- Core of a motorised leg: holds motor, screw bearings and guide tube in line.
- Datum: motor's face, z toward the screw.
- Motor: 22 mm, pilot 7 mm, three M2 threads on Ø12.
- Coupling: Ø13, z = 6 to 24; its lower set screw, at z = 8.5, needs a key from the side.
- Bearing pair: 19 mm outside, z = 30 to 42, held by an M20 × 0.5 ring above. A locknut lies below, 11.5 mm across its corners.
- Housing: end face at z = 22, pilot bore 30.2 mm, M30 × 1 below it, 29 mm bore beyond. The joint takes 15 N·m, and the housing hides everything below it.
- Guide tube: slides on from z = 22, bore 32 mm, three M2.5 screws at z = 26.
- Switch board: 8 mm wide, lies 11 mm from the axis, two M2 screws at z = 16 and 26; its lead passes the housing.
- Thrust: 95 N steady, 250 N peak.
- 900 a year.

Any offset between motor and screw bends the coupling at every turn. So the motor's pilot, the bearing seat and the tube's spigot are turned in one chucking, from 6061 bar. It stays unplated, which keeps the fits as cut.

The motor hangs from a 3 mm floor. The 16.5 mm bore behind it clears the coupling, the locknut and the motor's screw heads, and its step at z = 30 backs the bearings. The spigot for the tube is 24.5 mm long, and so guides it well.

A flat-bottomed channel, 8.4 mm wide and 11 mm from the axis, takes the switch board and lets its lead past the housing. It leaves 1.5 mm of wall outside the bearing seat, and about 0.9 mm at the ring thread's relief. The thinnest place is the very edge of the thread's mouth, where the chamfer leaves 0.6 mm.

A 4 mm side hole lets a key reach the coupling. Two blind 4 mm holes take a hook spanner for the 15 N·m; they sit above the housing, where the tube later covers them.

The part in build123d (millimetres):

```python
"""Drive carrier. Its z counts from the pin at the leg's lower end, toward the screw; the motor's face, the brief's datum, is at z = 84."""

from math import radians, tan
from build123d import *

PITCH = {2: 0.4, 2.5: 0.45, 3: 0.5, 4: 0.7, 6: 1, 8: 1.25}
CLEAR = {2: 2.4, 2.5: 2.9, 3: 3.4, 4: 4.5, 6: 6.6}
SLIP = 0.03
LEAD_IN = 0.4
STRUT_D = 36
HOUSING_TOP = 106
TUBE_TOP = 224
M30 = 30
M30_L = 6
M30_RELIEF = 28.4
RELIEF_L = 2
PILOT_D = 30.2
PILOT_L = 2
SPIGOT_L = PILOT_L + RELIEF_L + M30_L
TUBE_SCREW_Z, TUBE_SCREW_ANGLES, TUBE_THREAD = 110, (30, 150, 270), 5
TUBE_SOCKET = 32
MOTOR_FACE = 84
MOTOR_PILOT = 7
MOTOR_CIRCLE = 12
MOTOR_SCREW_ANGLES = (30, 150, 270)
CARRIER_D, CARRIER_FLOOR, CARRIER_BORE, CARRIER_TOP = 28, 3, 16.5, 130.5
SPANNER_HOLE, SPANNER_DEPTH, SPANNER_ANGLES = 4, 3.5, (210, 330)  # for a hook spanner DIN 1810 B
BEARING_Z = 114
BEARING_D = 19
BEARING_W = 6
RING_Z = BEARING_Z + 2 * BEARING_W
M20 = 20
M20_PITCH = 0.5
COUPLING_Z = 90
COUPLING_L = 18
COUPLING_HUB = 5
KEY_HOLE = 4
COUPLING_SCREW_Z = (COUPLING_Z + COUPLING_HUB / 2, COUPLING_Z + COUPLING_L - COUPLING_HUB / 2)
CHANNEL_Y, CHANNEL_W, SWITCH_SCREW_Z = 11, 8.4, (100, 110)  # the switch board's bed
DOWN = (Align.CENTER, Align.CENTER, Align.MAX)
Y = Vector(0, 1, 0)


def facing(point, normal):
    """A place at point whose z is normal."""
    return Plane(Vector(point), z_dir=Vector(normal)).location


def bore(d, depth):
    Cylinder(d / 2, depth, align=DOWN, mode=Mode.SUBTRACT)


def drilled(d, depth, angle=118):
    """A blind hole with the drill's point."""
    bore(d, depth)
    with Locations((0, 0, -depth)):
        Cone(0, d / 2, d / 2 / tan(radians(angle / 2)), align=DOWN, mode=Mode.SUBTRACT)


def tapped(d, depth):
    """A blind thread, drilled two and a half pitches deeper."""
    bore(d, depth)
    bore(d - PITCH[d], depth + 2.5 * PITCH[d])


def radial(r, z, angles):
    """Places on a round wall, their z pointing outward."""
    return [Rot(0, 0, a) * Pos(r, 0, z) * Rot(0, 90, 0) for a in angles]


def section(points, rounds=(), radius=0):
    """Half the section of a turned piece from (diameter, z) points; the corners in rounds take the radius."""
    with BuildSketch(Plane.XZ) as half:
        Polygon(*[(d / 2, z) for d, z in points], align=None)
        if rounds:
            fillet([half.vertices().sort_by_distance((d / 2, z, 0))[0] for d, z in rounds], radius)
    return half.sketch


def spigot(shoulder, sense):
    """From a shoulder outward: pilot, relief and M30 x 1 thread."""
    steps = [(PILOT_D - SLIP, 0), (PILOT_D - SLIP, PILOT_L), (M30_RELIEF, PILOT_L), (M30_RELIEF, PILOT_L + RELIEF_L), (M30, PILOT_L + RELIEF_L), (M30, SPIGOT_L - 0.7), (M30 - 1.4, SPIGOT_L)]
    return [(d, shoulder + sense * z) for d, z in steps]


CARRIER_SPIGOT = TUBE_SOCKET - SLIP
CARRIER_OUTSIDE = [(CARRIER_D - 2 * LEAD_IN, MOTOR_FACE), (CARRIER_D, MOTOR_FACE + LEAD_IN), (CARRIER_D, HOUSING_TOP - SPIGOT_L), *spigot(HOUSING_TOP, -1)[::-1],
                   (CARRIER_SPIGOT, HOUSING_TOP), (CARRIER_SPIGOT, CARRIER_TOP - 1), (CARRIER_SPIGOT - 2, CARRIER_TOP)]
RING_RELIEF, RING_RELIEF_L = M20 + 0.2, 1.5
RING_RELIEF_Z = RING_Z + 0.5 - RING_RELIEF_L
CARRIER_MOUTH = [(M20 + 2 * LEAD_IN, CARRIER_TOP), (M20, CARRIER_TOP - LEAD_IN)]
BEARING_SEAT = [(M20 - M20_PITCH, RING_RELIEF_Z), (BEARING_D, RING_RELIEF_Z - 1), (BEARING_D, BEARING_Z)]
CARRIER_INSIDE = [*CARRIER_MOUTH, (M20, RING_Z + 0.5), (RING_RELIEF, RING_Z + 0.5), (RING_RELIEF, RING_RELIEF_Z), *BEARING_SEAT,
                  (CARRIER_BORE, BEARING_Z), (CARRIER_BORE, MOTOR_FACE + CARRIER_FLOOR), (MOTOR_PILOT, MOTOR_FACE + CARRIER_FLOOR), (MOTOR_PILOT, MOTOR_FACE)]
MOTOR_HOLES = [Rot(0, 0, a) * Pos(MOTOR_CIRCLE / 2, 0, 0) for a in MOTOR_SCREW_ANGLES]
SWITCH_HOLES = [facing((0, CHANNEL_Y, z), Y) for z in SWITCH_SCREW_Z]

half = section(CARRIER_OUTSIDE + CARRIER_INSIDE)
with BuildPart() as carrier:
    revolve(half, Axis.Z)
    with Locations(*[Pos(0, 0, MOTOR_FACE + CARRIER_FLOOR) * hole for hole in MOTOR_HOLES]):
        bore(CLEAR[2], CARRIER_FLOOR)
    # Channel for the switch board and its lead
    with Locations((0, CHANNEL_Y, 0)):
        Box(CHANNEL_W, STRUT_D, TUBE_TOP, align=(Align.CENTER, Align.MIN, Align.MIN), mode=Mode.SUBTRACT)
    with Locations(*SWITCH_HOLES):
        bore(2, CHANNEL_Y)
    with Locations(*radial(CARRIER_SPIGOT / 2, TUBE_SCREW_Z, TUBE_SCREW_ANGLES)):
        tapped(2.5, TUBE_THREAD)
    with Locations(*radial(CARRIER_SPIGOT / 2, TUBE_SCREW_Z, SPANNER_ANGLES)):
        drilled(SPANNER_HOLE, SPANNER_DEPTH)
    # The motor shaft's flat is turned to face this hole, and the key reaches the coupling's lower set screw through it
    with Locations(*radial(STRUT_D / 2, COUPLING_SCREW_Z[0], [270])):
        bore(KEY_HOLE, STRUT_D / 2)

result = carrier.part
```
